In each motor of a four-rotor drone, two 6002 bearings sit in one housing bore, and this part keeps their outer rings apart. That makes 480 a year.

Take the lower bearing's upper face as datum.

- The upper bearing's lower face is 23 mm above it.
- Housing bore: 31.98 mm.
- Bearing outer rings: 32 mm outside; their flat faces reach in to 26.6 mm, where the seals begin.
- A 19 mm sleeve, also 23 mm long, turns inside at up to 2,400 rpm.

The propeller's lift, up to 370 N, may pass from the lower outer ring to the upper one through this part. It must slide in by hand after the upper bearing. The space is closed and dry.

This is a plain ring, and the bearing faces decide its wall. With a 28 mm bore it bears only on the outer rings, 0.7 mm clear of where the seals begin and 4.5 mm clear of the turning sleeve.

Outside it measures 31.8 mm, so it drops into the 31.98 mm bore without pressing. Edges are chamfered 0.3 mm to clear the corners and to leave no burr under a bearing.

That leaves about 120 mm² of face. At 370 N the pressure is 3 MPa, so 6061-T6 is ample and light.

It is turned from bar in two chuckings. Length is the size that matters: 23 mm, the same as the inner sleeve, with square ends. A difference between the two would load the bearings against each other.

The part in CadQuery (millimetres):

```python
"""Outer spacer."""

import cadquery as cq

BEARING_D = 32
BEARING_W = 9
BEARINGS_Z = (41, 73)
OUTER_SPACER_BORE = 28
SPACER_L = BEARINGS_Z[1] - BEARINGS_Z[0] - BEARING_W

result = (
    cq.Workplane("XY")
    .circle((BEARING_D - 0.2) / 2)
    .circle(OUTER_SPACER_BORE / 2)
    .extrude(SPACER_L)
    .faces("<Z or >Z")
    .edges()
    .chamfer(0.3)
)
```
